A hood is needed over the electronics bay of a crop-spraying drone, 2,000 a year. It is taken off for service and stands in sun, rain, pesticide and hose water.

Datum in mm: x aft from the aircraft's middle, y sideways, z up from the hood's level rear edge.

- The bay's rim runs through (−356, 0), (−323, ±104), (−195, ±168) and (−97, ±168). It is level aft of x = −195 and climbs at 23° ahead of that.
- A sponge strip on the rim, 3 thick, is to be squeezed to 2.
- Four M3 threaded seats: (−125, ±146) at z = −1 and (−319, ±68) at z = 48.
- Leads inside reach z = 60 near x = −250. A compass, 30 × 24 × 8, sticks under the roof.
- A tank's face behind leans forward from x = −94 at z = 0 to −160 at z = 116, and is upright above that. The tank is lifted out before the hood comes off.
- Allow 0.3% scatter in shrinkage between hood and bay.

ASA stands sunlight without paint, and moulding gives the shell and its four screw bosses in one shot. The wall is 2.2 mm. Flat facets climb from the rim to a ridge, and all of them lean inward, so the hood leaves the mould without slides. The back slopes parallel to the tank's face. Inside corners have a radius of 1.2.

The farthest screws are 292 mm apart, so 0.3% scatter is 0.9 mm. Each screw stands in a slot 4.4 × 3.6 that points at the middle of the pattern and gives 0.7 mm each way. The heads sit at the bottom of wells 7.2 mm across, so the bosses reach down to the seats and set the sponge's squeeze. But the wells open upward inside the sponge's line, and left open they would let rain and hose water run through the slots and under the bosses into the bay. So a soft EPDM plug, 10 long and 8.5 across its ribs, with a short tab to pull it out, closes each well near its mouth, where draft has widened the well to between 7.4 and 7.8. The plug is pushed in until its top is level with the mouth's lower lip, so that water runs off. Down on the screw's head it would leave a pool up to 16 deep, which would run into the bay when the plug is pulled.

The gate is on a tab, 16 wide and 1.5 deep, at the back edge. What is left of it stays off the sealing face and still clears the tank.

The model, in OpenSCAD:

```openscad
// Nose cover. Its level rear edge, z = 0 in the brief, lies at z = 643 here.

$fn = 96;
eps = 0.01;

DRAFT = 0.6;
SHUT_OFF = 3.5;
ROOT_R = 1.2;
BAY_X = 97;
BODY_Y = 168;
NOSE_RIM = [[-356, 0], [-323, 104], [-195, BODY_Y], [-BAY_X, BODY_Y]];
COVER_T = 2.2;
COVER_SEAT = 3;
COVER_BOSS_D = 10.6;
COVER_WELL = 7.2;  // at the screw's head; a ribbed EPDM plug, 8.5 across, closes each well level with its mouth's lower lip
COVER_SLOT = [4.4, 3.6];  // each screw's slot points at the middle of its pattern, and takes up the scatter of shrinkage
COVER_GATE = [16, 1.5, 1.8];  // a tab at the nose cover's back keeps the gate's vestige off the gasket: width, reach and height
RIM_Z = 643;  // the nose cover's edge, and the angle at which it climbs to the bow
RIM_RISE = 23;
RIDGE = [[-354, 0, 721], [-173, 0, 777]];
SHOULDER = [-161, 100, 756];
NOSE_COVER_SCREWS = [[-319, 68], [-125, 146]];
FLOOR_Z = 600;  // the convex bodies end here, well below the rim

// The places on the right, and their twins on the left.
function both(points) = [for (p = points, s = [1, -1]) [p[0], s * p[1]]];

function rim_height(x) = RIM_Z + max(NOSE_RIM[2][0] - x, 0) * tan(RIM_RISE);

function cover_seat_z(x) = round(rim_height(x) - (x < NOSE_RIM[2][0] ? 4 : 0) - 1);

// The face through three points, looking to the right: a point and the outward normal.
function facet(a, b, c) =
    let (n = cross(b - a, c - a))
    [a, n[1] > 0 ? n : -n];

function nose_cover_faces() =
    let (
        rim = [for (p = NOSE_RIM) [p[0], p[1], rim_height(p[0])]],
        tip = rim[0], bow = rim[1], corner = rim[2], rear = rim[3],
        back = [RIDGE[1][2] - rear[2], 0, rear[0] - RIDGE[1][0]]
    )
    [
        facet(RIDGE[0], RIDGE[1], SHOULDER),
        facet(tip, bow, RIDGE[0]),
        facet(bow, corner, SHOULDER),
        facet(corner, rear, SHOULDER),
        [rear - [1, 0, 0], [1, 0, 0.02]],
        [rear, back]
    ];

// The corners of a convex body, alike left and right, within faces that are moved in by less.
// Its right half is bounded by the faces, the middle plane and the floor.
function corners(faces, less = 0) =
    let (
        planes = concat(
            [for (f = faces) let (n = f[1] / norm(f[1])) [n, n * f[0] - less]],
            [[[0, -1, 0], 0], [[0, 0, -1], -FLOOR_Z]]
        ),
        last = len(planes) - 1,
        right = [
            for (i = [0 : last - 2], j = [i + 1 : last - 1], k = [j + 1 : last])
                let (
                    a = planes[i], b = planes[j], c = planes[k],
                    det = a[0] * cross(b[0], c[0])
                )
                if (abs(det) > 1e-6)
                    let (p = (a[1] * cross(b[0], c[0]) + b[1] * cross(c[0], a[0]) + c[1] * cross(a[0], b[0])) / det)
                    if (max([for (q = planes) q[0] * p - q[1]]) < 1e-6) p
        ]
    )
    concat(right, [for (p = right) if (p[1] > 1e-6) [p[0], -p[1], p[2]]]);

// A convex body within faces that are moved in by less.
module faceted(faces, less = 0) {
    points = corners(faces, less);
    n = len(points);
    hull()
        polyhedron(points, [for (i = [0 : n - 1]) [i, (i + 1) % n, (i + 2) % n]]);
}

// A convex body with edges of radius r - less, its faces moved in by less.
module rounded_body(faces, r, less) {
    hull()
        for (p = corners(faces, r))
            translate(p) sphere(r - less, $fn = 48);
}

// All that lies over the nose cover's edge, raised by lift.
module above_rim(lift) {
    rotate([90, 0, 0])
        linear_extrude(640, center = true)
            polygon(concat(
                [for (x = [-480, NOSE_RIM[2][0], 40]) [x, rim_height(x) + lift]],
                [[40, 900], [-480, 900]]
            ));
}

// A round boss or hole, d across at z0, that widens by DRAFT toward z1.
module peg(place, d, z0, z1) {
    translate([place[0], place[1], z0])
        cylinder(h = z1 - z0, r1 = d / 2, r2 = d / 2 + (z1 - z0) * tan(DRAFT));
}

module gate_tab() {
    wide = COVER_GATE[0];
    out = COVER_GATE[1];
    high = COVER_GATE[2];
    back = -BAY_X - 1;
    long = out + 1;
    lean = high * tan(SHUT_OFF);
    translate([back - 1 + long / 2, 0, RIM_Z])
        linear_extrude(high, scale = [1 - 2 * lean / long, 1 - 2 * lean / wide])
            square([long, wide], center = true);
}

module room(faces) {
    intersection() {
        rounded_body(faces, COVER_T + ROOT_R, COVER_T);
        above_rim(-3);
    }
}

module bosses(faces) {
    intersection() {
        union()
            for (p = both(NOSE_COVER_SCREWS))
                peg(p, COVER_BOSS_D, cover_seat_z(p[0]), 760);
        faceted(faces, COVER_T / 2);
    }
}

// A well for each screw's head, and a slot through its floor.
module cover_screw_holes(places) {
    middle = [places * 0 == undef ? 0 : 0, 0] + [[for (p = places) 1] * [for (p = places) p[0]] / len(places), 0];
    for (p = places) {
        foot = cover_seat_z(p[0]);
        peg(p, COVER_WELL, foot + COVER_SEAT, 760);
        translate([p[0], p[1], foot - eps])
            rotate(atan2(p[1] - middle[1], p[0] - middle[0]))
                linear_extrude(COVER_SEAT + 2 * eps)
                    hull()
                        for (s = [1, -1])
                            translate([s * (COVER_SLOT[0] - COVER_SLOT[1]) / 2, 0])
                                circle(d = COVER_SLOT[1]);
    }
}

module nose_cover() {
    faces = nose_cover_faces();
    difference() {
        union() {
            difference() {
                union() {
                    intersection() {
                        faceted(faces);
                        above_rim(0);
                    }
                    gate_tab();
                }
                room(faces);
            }
            bosses(faces);
        }
        cover_screw_holes(both(NOSE_COVER_SCREWS));
    }
}

nose_cover();
```
